A robot's wrist is kept level by a rod that ties it to a plate at the elbow. The rod joins two parallel pivots 158.8 mm apart, each with a flanged ball bearing, 4 x 8 x 3 mm with a 9.2 mm flange 0.6 mm thick, whose inner ring stands out 0.3 mm each side and is clamped against a 9 mm boss. Weight at the tool pulls the rod with up to 45 N and never pushes it; any play or error in length tilts the tool. It works in dry classrooms, and 1,000 are needed each year.

A rod that is only pulled cannot buckle, so a flat bar will do. It is cut from 2.5 mm 6061-T6 plate, then reamed, tumbled and anodised.

The bearings set the thickness. Below its flange the outer ring is 2.4 mm long. The seat has a 0.3 mm lead-in under the flange, so 2.5 mm of plate supports 2.1 mm of the ring, and the rod still clears the boss by 0.2 mm.

The bar is 8 mm wide and the eyes are 11.4 mm across. The weakest place is beside a bearing: (11.4 − 8) x 2.5 = 8.5 mm², or about 5 MPa at 45 N. Strength is therefore no issue. The eyes are sized to leave 1.7 mm of wall round a pressed ring.

Laser-cut holes are not good enough for bearings or for the distance that levels the tool. A reamer follows the hole it finds, so the laser leaves the eyes solid. Both seats are then drilled, bored and reamed on a mill in one clamping, 0.01 mm under the ring, and from the same side. Anodising would narrow them by about another 0.01 mm, so they are plugged for it.

CAD program (build123d, mm):

```python
"""Upper rod."""

from math import hypot, radians, tan
from build123d import *

FORE_RUN, FORE_RISE = 158, 15.5  # the two sides of a right triangle whose long side is the distance between the pivots
LEAD_IN = 0.3
PITCH = {1.6: 0.35, 2: 0.4, 2.5: 0.45, 3: 0.5, 4: 0.7}
N7 = 0.01
DOWN = (0, 0, -1)
PIVOT_OD = 8
ROD_T = 2.5
ROD_EYE = 5.7
UPPER_BAR = (-4, 4)


def outline(corners):
    """A sketch through corners (x, y) or (x, y, fillet radius), anticlockwise."""
    with BuildSketch() as sketch:
        Polygon(*[c[:2] for c in corners], align=None)
        for x, y, radius in (c for c in corners if len(c) == 3):
            fillet(sketch.vertices().sort_by_distance((x, y, 0))[0], radius)
    return sketch.sketch


def oblong(x0, x1, y0, y1, radius=0):
    return outline([(x, y, radius) if radius else (x, y) for x, y in ((x0, y0), (x1, y0), (x1, y1), (x0, y1))])


def discs(spots, diameter):
    with BuildSketch() as sketch:
        with Locations(*spots):
            Circle(diameter / 2)
    return sketch.sketch


def hole(spots, way, d, depth, end="through", kind="drill", mouth=0, counterbore=None):
    """Holes from spots along way. end: through, point (the drill's) or flat. kind: drill, fit (reamed; the bearing seats are N7) or tap (d is the thread, depth its length)."""
    mouth = mouth or (d + 2 * LEAD_IN if kind == "fit" else 0)
    section = [(0, 0), (mouth / 2, 0), (d / 2, (mouth - d) / 2)] if mouth else [(0, 0), (d / 2, 0)]
    if counterbore:
        section = [(0, 0), (counterbore[0] / 2, 0), (counterbore[0] / 2, counterbore[1]), (d / 2, counterbore[1])]
    section.append((d / 2, depth))
    if end == "point":
        core, run_out = {"drill": (d, 0), "fit": (d - 0.2, 0.6), "tap": (d - PITCH.get(d, 0), 2 * PITCH.get(d, 0))}[kind]
        section += [(core / 2, depth), (core / 2, depth + run_out)] if run_out else []
        section.append((0, depth + run_out + core / 2 / tan(radians(70))))
    else:
        section.append((0, depth))
    cutter = Solid.revolve(Face(Wire.make_polygon([(r, 0, z) for r, z in section])), 360, Axis.Z)
    add([Plane(spot, z_dir=way) * cutter for spot in spots], mode=Mode.SUBTRACT)


def reamed(spots, way, d, depth, end="through"):
    hole(spots, way, d, depth, end, "fit")


length = hypot(FORE_RUN, FORE_RISE)
edges = UPPER_BAR
stop = None

with BuildPart() as bar:
    with BuildSketch() as plan:
        add(oblong(0, length, *edges))
        add(discs([(0, 0), (length, 0)], 2 * ROD_EYE))
        if stop:
            near, far, high = length - stop[0], length - stop[1], edges[1] + stop[2]
            add(outline([(far - 4, edges[1]), (near + 4, edges[1]), (near, high, 3), (far, high, 3)]))
        fillet([v for v in plan.vertices() if any(abs(v.Y - y) < 0.01 and abs(y) < ROD_EYE for y in edges)], 3)
    extrude(amount=ROD_T)
    reamed([(0, 0, ROD_T), (length, 0, ROD_T)], DOWN, PIVOT_OD - N7, ROD_T)

result = bar.part
```
